Design the load-bearing member inside the back column of a wearable arm support. It takes the arms' forward bending down to the hip frame: 95 N m at its top, 34 N m at its foot.

The column's rear face is an arc of 700 mm radius. The member's middle line lies 27 mm under it. The arc runs from 11° below its crown to 12° above; beyond those two tangent points both joints need straight lengths.
- Hip frame: two M5 screws in the front face, on the centreline, 12 and 44 mm below the lower tangent point. They pull on a nut plate 25 × 44 × 6 mm inside.
- Mast seat: a channel 30.3 mm wide, clamped round the member at 5 and 37 mm above the upper tangent point. A hook rests on the member's top end.
- Two 5 mm cable looms run down inside, past the nut plate.

The shells around it leave 60 × 44 mm. Yearly need: 100.

The looms and the nut plate need a hollow member and the clamps need flat sides, so I choose a rectangular tube, 30 × 20 mm with a 2 mm wall, in 6061-T6. Its inside of 26 × 16 mm takes the 25 mm plate and leaves 10 mm beside it for the looms.

In bending, I = (30 × 20³ − 26 × 16³) / 12 = 11,125 mm⁴. At 95 N m the stress is 95,000 × 10 / 11,125 = 85 MPa, about a third of yield.

The tube is bent to a 673 mm middle radius over 23°. It is bent in the T4 temper, solution-treated but not yet aged, and then aged to T6, so that it gets its full strength after forming. Annealed tube will not do: ageing alone does not harden it. Straight ends of 50 mm below and 45 mm above give both joints flat seats.

The only holes are two of 5.5 mm, in the front wall at the foot. The upper joint is clamped from outside, so it needs none. The holes are drilled in a jig after bending, so that the bend cannot shift them.

The model, in CadQuery:

```python
"""Column core."""

import math
import cadquery as cq

LEFT, RIGHT = -1, 1
SIDE = {LEFT: "left", RIGHT: "right"}
CLEAR = {2.5: 2.9, 3: 3.4, 4: 4.5, 5: 5.5}
SPINE_R, SPINE_X, SPINE_Z = 700, -6, 260  # radius and crown of the back face
CORE_W, CORE_D, CORE_WALL, CORE_DEPTH = 30, 20, 2, 27
CORE_ANGLES, CORE_ENDS = (-11, 12), (50, 45)  # its arc, and the straight ends below and above
NUT_PITCH = 32
FOOT_NUT = -28
YOKE_BOLTS = [(0, FOOT_NUT + side * NUT_PITCH / 2) for side in SIDE]


def sin(degrees):
    return math.sin(math.radians(degrees))


def cos(degrees):
    return math.cos(math.radians(degrees))


def on_spine(angle):
    """The plane that touches the back face: x to the wearer's right, y up the spine, z backward."""
    return cq.Plane(
        origin=(SPINE_X - SPINE_R * (1 - cos(angle)), 0, SPINE_Z + SPINE_R * sin(angle)),
        xDir=(0, 1, 0),
        normal=(cos(angle), 0, sin(angle)),
    )


FOOT, NECK = (on_spine(angle) for angle in CORE_ANGLES)


def side_view(half, past):
    marks = [(FOOT, -CORE_ENDS[0] - past), (FOOT, 0), (on_spine(0), 0), (NECK, 0), (NECK, CORE_ENDS[1] + past)]
    back, front = (
        [plane.toWorldCoords((0, y, way * half - CORE_DEPTH)).toTuple()[::2] for plane, y in marks]
        for way in (1, -1)
    )
    return (
        cq.Workplane("XZ")
        .moveTo(*back[0])
        .lineTo(*back[1])
        .threePointArc(back[2], back[3])
        .lineTo(*back[4])
        .lineTo(*front[4])
        .lineTo(*front[3])
        .threePointArc(front[2], front[1])
        .lineTo(*front[0])
        .close()
    )


core = side_view(CORE_D / 2, 0).extrude(CORE_W / 2, both=True)
core = core.cut(side_view(CORE_D / 2 - CORE_WALL, 1).extrude(CORE_W / 2 - CORE_WALL, both=True))

yoke_holes = (
    cq.Workplane(FOOT)
    .workplane(offset=-CORE_DEPTH)
    .pushPoints(YOKE_BOLTS)
    .circle(CLEAR[5] / 2)
    .extrude(-CORE_D)
)
core = core.cut(yoke_holes)

result = core
```
